- One side of a fork at the end of a pantograph link. A matching half closes from the other side.
- Datum: pivot axis at x = 0; the fork's own link lies toward +x; z from the mid-plane.
- Own link: 20 x 20 T-slot profile ending at x = 44.5. A 4 mm pin crosses it at x = 72 and stands out 7.5 mm each side. M5 slot nuts can sit anywhere in its upper and lower faces.
- Turning link: the same profile, running past the pivot by at least 45 mm. Its collar sweeps a 24.1 mm radius and is 28 wide. The 15 mm washers under the collar's screws sweep 25.1 mm at the mid-plane.
- The two links must stop at inside angles of 42° and 135°.
- Bearing: 16 mm outside, 5 wide, with an 18 x 1.1 mm flange facing inward, from z = 14.9 to 19.9.
- Loads: 285 N on the bearing in use. At the stops about 680 N, shared by both halves, which puts up to 375 N on the bearing.
- Indoors. Two a year.

The fork has to carry a bearing, grip a profile and stop a joint at two angles. One print does all three, so PLA is printed on its cheek, with the layers running along the link and its pull.

**Throat.** It is cut at 26 mm radius, 1.9 mm clear of the collar's corners. A notch up to z = 5 gives the washers' edges more room.

**Stops.** Flat faces in the throat lie at 42° and 45° to the link. The turning profile lands on one when folded; its tail lands on the other at 135°. No extra stop parts are needed.

**Bearing.** The 6 mm cheek starts at z = 16. Its seat is reamed to 15.93 mm for a light press, from inside, so that side thrust pushes the flange against the cheek. A nose of 13.5 mm radius leaves 5.5 mm round the seat.

**Grip.** The socket is 56 mm long. Two fingers cross the seam, one above and one below, so this half is screwed to both faces. Each has two M5 holes, a choice of positions. The pin sets the pivot distance.

The model, in CadQuery:

```python
"""Right fork half."""

import math
import cadquery as cq

CLEAR = {3: 3.4, 3.5: 4, 4: 4.5, 5: 5.5, 6: 6.6, 8: 9}  # clearance holes by thread
DRILL_POINT = math.tan(math.radians(31))
FOLDED, OPENED = 42, 45  # the faces of a fork's throat stop a profile at these angles
PROFILE = 20  # 20 x 20, slot 6
SOCKET = PROFILE + 0.3  # between printed walls; the screws draw them onto the profile
SEAM = 0.3  # between two halves, so that each seats on its own side of the profile
LEAD_IN, EDGE = 0.5, 0.3  # chamfers of the print's edges and of the bearing seat's mouth
BEARING_D = 16
CHEEK_IN = 16
REAMED_GRIP = 0.07
LINK_PIN_D = 4
LINK_PIN_DEEP = 7.8
SLEEVE_H = 32
FORK_L = 100
FORK_W = 44
FORK_NOSE_R = 13.5
FORK_TAPER, FORK_NOTCH, FORK_SOCKET_L = 24, 5, 56
FORK_THROAT = 26
FORK_SCREW_HOLES, FORK_SCREW_PITCH, FINGER_REACH = 4, 12.5, 6
FORK_PIN = FORK_L - FORK_SOCKET_L / 2


def hole(x, z, d, depth, countersink):
    """A drilled hole that begins at height z and runs upwards, with the drill's point and a countersink."""
    r, sink = d / 2, countersink / 2
    return (
        cq.Workplane("XZ", origin=(x, 0, z))
        .polyline([(0, 0), (sink, 0), (r, sink - r), (r, depth), (0, depth + r * DRILL_POINT)])
        .close()
        .revolve(360, (0, 0), (0, 1))
    )


def pin_seat(x):
    return hole(x, PROFILE / 2, LINK_PIN_D, LINK_PIN_DEEP, LINK_PIN_D + 2 * LEAD_IN)


def finger(body, start, end, side, screws):
    """On the half being built: a finger that carries its screws across the seam, and in the opposite wall the gap for the other half's."""
    wall, middle = (SLEEVE_H - SOCKET) / 2, (start + end) / 2
    y = side * (SOCKET + wall) / 2
    tongue = cq.Workplane("XY", origin=(middle, y, 0)).box(end - start - 2 * SEAM, wall, 2 * FINGER_REACH)
    screw_holes = (
        cq.Workplane("XZ", origin=(0, y, 0))
        .pushPoints([(x, 0) for x in screws])
        .circle(CLEAR[5] / 2)
        .extrude(wall / 2, both=True)
    )
    gap = cq.Workplane("XY", origin=(middle, -y, 0)).box(end - start, wall, 2 * (FINGER_REACH + SEAM))
    return body.union(tongue).cut(screw_holes).cut(gap)


def fork_screw_x(length, n):
    return length - (FORK_SCREW_HOLES - n - 0.5) * FORK_SCREW_PITCH


def bearing_seat(x, face, thickness):
    """Reamed from the inner face, where the bearing goes in."""
    return hole(x, face, BEARING_D - REAMED_GRIP, thickness + 2, BEARING_D + 2 * EDGE)


length = FORK_L
throat = FORK_THROAT
stop_angles = (FOLDED, -OPENED)

high, first = SLEEVE_H / 2, length - FORK_SCREW_HOLES * FORK_SCREW_PITCH
lean = math.atan2(high, FORK_TAPER) + math.acos(FORK_NOSE_R / math.hypot(FORK_TAPER, high))
nose_x, nose_y = FORK_NOSE_R * math.cos(lean), FORK_NOSE_R * math.sin(lean)
screws = [fork_screw_x(length, n) for n in range(FORK_SCREW_HOLES)]
per_finger = 2
span = per_finger * FORK_SCREW_PITCH

cheek = (
    cq.Workplane("XY", origin=(0, 0, CHEEK_IN))
    .moveTo(nose_x, nose_y)
    .lineTo(FORK_TAPER, high)
    .lineTo(length, high)
    .lineTo(length, -high)
    .lineTo(FORK_TAPER, -high)
    .lineTo(nose_x, -nose_y)
    .threePointArc((-FORK_NOSE_R, 0), (nose_x, nose_y))
    .close()
    .extrude(FORK_W / 2 - CHEEK_IN)
    .faces(">Z")
    .edges()
    .chamfer(LEAD_IN)
)

sleeve = (
    cq.Workplane("XY", origin=(FORK_TAPER, 0, SEAM / 2))
    .box(length - FORK_TAPER, SLEEVE_H, CHEEK_IN - SEAM / 2, centered=(False, True, False))
    .cut(cq.Workplane("XY").circle(throat).extrude(2 * CHEEK_IN))
)
for angle in stop_angles:  # the joint's stops
    stop = cq.Workplane("XY").box(2 * length, PROFILE, 4 * CHEEK_IN)
    sleeve = sleeve.cut(stop.rotate((0, 0, 0), (0, 0, 1), angle))

notch = cq.Workplane("XZ").slot2D(2 * (first - 2), 2 * FORK_NOTCH).extrude(high, both=True)
socket = cq.Workplane("XY", origin=(length - FORK_SOCKET_L / 2, 0, 0)).box(FORK_SOCKET_L, SOCKET, PROFILE)

fork = cheek.union(sleeve).cut(notch).cut(socket)
fork = finger(fork, first, first + span, 1, screws[:per_finger])
fork = finger(fork, length - span, length + SEAM, -1, screws[-per_finger:])
fork = fork.edges("|X").edges("<Z").chamfer(LEAD_IN)
fork = fork.cut(bearing_seat(0, CHEEK_IN, FORK_W / 2 - CHEEK_IN)).cut(pin_seat(FORK_PIN))

result = fork
```
